All switchgear of a driverless vehicle goes on one carrier, wired on the bench and then fitted behind the rear hatch. 150 a year.

Look at it from the hatch; datum is the middle of its lower edge. It lies against the far side of two posts, 30 mm wide and centred 295 mm left and right, with M5 threads 20 and 205 mm up. The units face you between the posts.

It carries: a control rail 50 mm up, fixed at 0 and 250 mm to each side; a short rail 182 mm up, fixed 10 and 250 mm to the right; a cable duct 117 mm up, fixed at 0 and 240 mm to each side; and a circuit board centred 105 mm left and 182 mm up, on six M3 posts, 75 mm apart across and 70 mm apart in height.

A gear motor, 60 mm square, passes through it 236 mm left and 187 mm up, and moves 3 mm up or down. Everything weighs about 6 kg. Cables pass under the lower edge.

This is a flat carrier with many holes, so it is laser-cut from 2 mm galvanised sheet, DX51D, which needs no paint.

At 620 x 230 mm it covers both posts fully. Four 6.6 mm holes take the M5 screws; the extra play allows for posts that belong to a welded frame.

With 6 kg on 2 mm sheet, the long lower edge would flutter. I fold a lip there, 530 mm long, that reaches 16 mm behind the plate and 5 mm below the datum. It also turns a round bend instead of a cut edge to the cables that pass below. Some of them come down behind the plate, past the lip's own cut edge, so that edge must be broken by 0.3 mm before wiring.

The motor gets a notch 72 mm wide, open at the top, so the wired plate can go in or out past it. It leaves 6 mm beside the motor and below it, and still 3 mm at the lowest setting.

Nobody can hold nuts behind a wired plate. The rails and the duct get eight 5.4 mm holes for pressed-in M4 nuts, and the board six of 4.2 mm for M3.

The model, in build123d:

```python
"""Control plate. Its back lies at z = 0 and its lower edge at y = 0; a lip folds back below it, down to y = -5. Its units face the hatch, between the rear posts."""

import math
from build123d import *

SIDES = (1, -1)
LOOSE = {4: 5.5, 5: 6.6, 6: 7.5, 8: 10}  # clearance holes by thread, with extra play for a weldment
CLINCH = {3: (4.2, 6.3, 1.5), 4: (5.4, 7.9, 2), 5: (6.4, 8.7, 2), 6: (8.7, 11, 4)}  # self-clinching nuts: hole, body, height
SHEET = 2  # the plate's thickness
POST = 30
POST_X = 295
POST_NUTS = (255, 400, 440)
PANEL_Z, PANEL_H, PANEL_LIP, PANEL_NOTCH = 235, 230, 16, (72, 36)  # the roller motor passes through the notch
LOWER = 50
UPPER = 182
DIN_SCREWS = (-250, 0, 250)
SHORT_DIN_X = 130
SHORT_DIN_SCREWS = (-120, 120)
DUCT_Y = 117
DUCT_SCREWS = (-240, 0, 240)
BOARD_AT = (-105, UPPER)
BOARD_HOLES = [(x, y) for x in (-75, 0, 75) for y in (-35, 35)]
ROLLERS = 10
ROLLER_PITCH = 71
ROLLER_Z = 543
ROLLER_X = [(k - (ROLLERS - 1) / 2) * ROLLER_PITCH for k in range(ROLLERS)]
TEETH = 13
DRIVE_SPAN = 147.5
DRIVE_ANGLE = 180 - 2 * 360 / TEETH
ROLLER_MOTOR_X = ROLLER_X[-1] + DRIVE_SPAN * math.cos(math.radians(DRIVE_ANGLE))
ROLLER_MOTOR_Z = ROLLER_Z - DRIVE_SPAN * math.sin(math.radians(DRIVE_ANGLE))


def strip(points, t, plane):
    """Section of a folded sheet along its middle line; every bend has an inside radius of t."""
    path = [Vector(*p) for p in points]
    ways = [(b - a).normalized() for a, b in zip(path, path[1:])]
    lefts = [Vector(-w.Y, w.X) * (t / 2) for w in ways]
    mitres = [lefts[0], *((m + n) / (1 + u.dot(v)) for m, n, u, v in zip(lefts, lefts[1:], ways, ways[1:])), lefts[-1]]
    with BuildSketch(plane) as section:
        Polygon(*[p - m for p, m in zip(path, mitres)], *[p + m for p, m in zip(path, mitres)][::-1], align=None)
        for p, m, u, v in zip(path[1:], mitres[1:], ways, ways[1:]):
            inward = m * math.copysign(1, u.cross(v).Z)
            fillet(section.vertices().sort_by_distance(p + inward)[0], t)
            fillet(section.vertices().sort_by_distance(p - inward)[0], 2 * t)
    return section.sketch


def flange(a, b, leg, t):
    """Section of a flange on the edge a-b of a sheet from z = 0 to t, at the edge's middle; it lies right of a-b and ends at z = leg."""
    a, b = Vector(*a), Vector(*b)
    along = (b - a).normalized()
    plane = Plane((a + b) / 2, x_dir=(along.Y, -along.X, 0), z_dir=-along)
    return strip([(-t, t / 2), (1.5 * t, t / 2), (1.5 * t, leg)], t, plane)


PANEL_SCREWS = [(s * POST_X, z - PANEL_Z) for s in SIDES for z in POST_NUTS[::2]]
DIN_HOLES, DUCT_HOLES = [(x, LOWER) for x in DIN_SCREWS] + [(SHORT_DIN_X + x, UPPER) for x in SHORT_DIN_SCREWS], [(x, DUCT_Y) for x in DUCT_SCREWS]
BOARD_POSTS = [(BOARD_AT[0] + x, BOARD_AT[1] + y) for x, y in BOARD_HOLES]

half, lip = POST_X + POST / 2, POST_X - POST / 2 - 15
with BuildPart() as plate:
    with BuildSketch():
        with Locations((0, PANEL_H / 2)):
            RectangleRounded(2 * half, PANEL_H, 5)
        with Locations((-ROLLER_MOTOR_X, ROLLER_MOTOR_Z - PANEL_NOTCH[1] - PANEL_Z)):
            RectangleRounded(PANEL_NOTCH[0], PANEL_H, 5, align=(Align.CENTER, Align.MIN), mode=Mode.SUBTRACT)
        with Locations(*PANEL_SCREWS):
            Circle(LOOSE[5] / 2, mode=Mode.SUBTRACT)
        with Locations(*DIN_HOLES, *DUCT_HOLES):
            Circle(CLINCH[4][0] / 2, mode=Mode.SUBTRACT)
        with Locations(*BOARD_POSTS):
            Circle(CLINCH[3][0] / 2, mode=Mode.SUBTRACT)
    extrude(amount=SHEET)
    extrude(flange((-lip, -1), (lip, -1), -PANEL_LIP, SHEET), lip, both=True)

result = plate.part
```
